Design the removable middle section of a housing's roof; technicians reach the drives through it. The datum is the ridge, where the roof changes from a 20.4° slope to level. Your section starts there and runs level to a butt joint 715 mm behind. Both neighbouring sections have 45° bevels, 33 x 33 mm, along their edges, which start 35 mm in from the side panels' outer faces, and yours must line up with them.

The side panels are 2 mm thick with outer faces 510 mm apart. They bring M5 screws in 48 mm below the roof: on the outer side 135 and 635 mm behind the ridge, on the lane side only at 635. A frame rib 315 mm behind the ridge supports the roof from 2 mm below its surface. A stiffening tube, bonded under your rear edge, reaches 16 mm beneath the next section. A handrail runs 400 mm above and stays on during service. People lean a hand on the roof and wipe it down. 40 a year.

The roof has constant bevels and straight edges, so one sheet with four long bends does it: 2 mm 5052 aluminium, laser-cut, folded and powder-coated. Its 2 mm thickness lands the deck on the rib.

Each side folds 45° for the bevel and 45° again into a 24 mm lip, which hangs just inside the side panel. Three 6.4 mm holes in the lips take press-in M5 nuts, so the panel screws hold the roof too and nothing shows on top. With those out, the front edge lifts and the section draws forward from under its rear neighbour, below the handrail.

At the ridge the bevels and lips are cut back at half the slope, 10.2°, so that they meet the sloping neighbour in a mitre. The front edge stops 0.8 mm short of the ridge to leave a seam. The rear edge is square.

The bare sheet would be too soft to lean on at the front edge. It spans 440 mm between the bevels, and the rib stands 315 mm behind the ridge: a hand's 200 N would bend the 2 mm sheet down by some 17 mm, less what the sheet's own tension holds back, and leave a step at the seam. So a second aluminium tube, 40 x 20 x 2 mm and 430 mm long, is bonded flat under the deck, with its front face 5 mm behind the ridge. Its second moment of area is 14 400 mm⁴, so across the 440 mm it bends 200 x 440³ / (48 x 70 000 x 14 400) = 0.35 mm. That keeps the sag under 1 mm, even with the give of the folded sides. The model below includes this tube, but not the rear one, which the brief gives.

The model, in CadQuery:

```python
"""Left middle cover."""

from math import cos, radians, sin, tan
import cadquery as cq

INNER, OUTER = 475, 985
SKIN = 2
RIDGE_Y = 65
LID_Y = 780  # butt joint in the level top
DECK = 20.4  # slope of the front deck
FACET, LIP, SEAM = 35, 24, 0.8
MID = (INNER + OUTER) / 2
FRAME_IN, FRAME_OUT = INNER + SKIN, OUTER - SKIN
LIP_SCREW_DROP = 48
OUTER_SCREWS_Y = (200, 700)
INNER_SCREWS_Y = (700,)


def flange(edge, width, angle, length, t, r, lean=0):
    """Bends a flange down from the edge of a sheet. The edge's location has x out of the sheet, y along the edge and z up.
    Returns the flange, and the location and width of its free edge."""
    bend = cq.Workplane("YZ").rect(width, t, centered=False).revolve(angle, (0, -r, 0), (1, -r, 0))
    a = radians(angle)
    turned = edge * cq.Location((r * sin(a), 0, r * cos(a) - r), (0, 1, 0), angle)
    leg = (
        cq.Workplane("XY")
        .polyline([(0, 0), (length, lean * length), (length, width), (0, width)])
        .close()
        .extrude(t)
    )
    body = cq.Workplane(obj=bend.val().moved(edge)).union(cq.Workplane(obj=leg.val().moved(turned)))
    return body, turned * cq.Location((length, lean * length, 0)), width - lean * length


def top_cover(y0, y1, lean):
    """A deck with its facets and lips, whose front ends lean in. Origin: the middle of the ridge."""
    r = SKIN
    setback = (r + SKIN) * tan(radians(22.5))
    half = (OUTER - INNER) / 2 - FACET - setback
    deck = (
        cq.Workplane("XY", origin=(-half, y0, -SKIN))
        .box(2 * half, y1 - y0, SKIN, centered=False)
    )
    facet, edge, width = flange(
        cq.Location((half, y0, -SKIN)), y1 - y0, 45,
        (FACET - SKIN) * 2 ** 0.5 - 2 * setback, SKIN, r, lean * sin(radians(45)),
    )
    lip, _, _ = flange(edge, width, 45, LIP, SKIN, r, lean)
    side = facet.union(lip)
    return deck.union(side).union(side.mirror("YZ"))


def make_left_middle_cover():
    """With the tube, 40 x 20 x 2, that is bonded under its front edge."""
    part = top_cover(SEAM, LID_Y - RIDGE_Y, tan(radians(DECK / 2)))
    for x, ys in ((FRAME_OUT, OUTER_SCREWS_Y), (FRAME_IN, INNER_SCREWS_Y)):
        part = part.cut(
            cq.Workplane("YZ", origin=(x - MID - 2 * SKIN, 0, 0))
            .pushPoints([(y - RIDGE_Y, -LIP_SCREW_DROP) for y in ys])
            .circle(6.4 / 2)
            .extrude(4 * SKIN)
        )
    tube = (
        cq.Workplane("YZ", origin=(-215, 25, -SKIN - 10))
        .rect(40, 20)
        .rect(36, 16)
        .extrude(430)
    )
    return part.union(tube)


result = make_left_middle_cover()
```
